Two satellite antennas stand above a survey robot's tail, each on its own short post. Heights are from the floor of the post's socket.

- Socket: 26.2 mm bore, 36 deep, bonded; its floor has a 20 mm opening into the body.
- Top fitting: 19.7 mm plug, 22 long, bonded, under a 28 mm flange that is 10 thick. The antenna sits on that flange, at 255.
- Antenna: 380 g, centre of mass at about 280; allow 5 g of shock.
- The antenna's 3 mm lead hangs outside at the top and must go down into the body, sealed by a grommet made for an 8 mm hole.
- Rain and sun.
- 40 a year.

A plain tube does it all: post, cable duct and both bonded joints. Stock 26 × 3 mm tube in 6061-T6 leaves 0.1 mm of glue all round in the socket and 0.15 mm round the plug. Sawn to 245 mm, it puts the flange's top at 255.

A 5 g shock on 380 g is 19 N. From the antenna's centre to the socket's rim is 244 mm, so the tube sees 4.6 N m. Its section modulus is 1,120 mm³, which makes 4 MPa. Stock sizes and glue area settle the wall, not strength.

The one drilled feature is the 8 mm lead hole, 50 mm below the top. That leaves 24 mm between it and the end of the plug, so the lead can turn down inside, and keeps the hole well above the socket.

CAD program (build123d, mm):

```python
"""Mast."""

from build123d import *

TAIL_TOP = 735
MAST_D = 26
MAST_TOP = 1010
BOTTOM = (Align.CENTER, Align.CENTER, Align.MIN)


def drilled(d, places, depth):
    """Holes that go down the z axis of each place."""
    return [(p if isinstance(p, Location) else Pos(*p)) * Solid.make_cylinder(d / 2, depth, Plane.XY.offset(-depth)) for p in places]


def facing(point, normal, x=None):
    """A place whose z axis is the normal."""
    return Plane(point, x_dir=x, z_dir=normal).location


MAST_FOOT_H = 56
MAST_SOCKET = 36
MAST_WALL = 3
MAST_Z = TAIL_TOP + MAST_FOOT_H - MAST_SOCKET
MAST_L, MAST_HOLE = MAST_TOP - 10 - MAST_Z, 50

with BuildPart() as mast:
    Cylinder(MAST_D / 2, MAST_L, align=BOTTOM)
    Cylinder(MAST_D / 2 - MAST_WALL, MAST_L, align=BOTTOM, mode=Mode.SUBTRACT)
    add(drilled(8, [facing((-MAST_D / 2, 0, MAST_L - MAST_HOLE), (-1, 0, 0))], 8), mode=Mode.SUBTRACT)  # the antenna's lead goes in here

result = mast.part
```
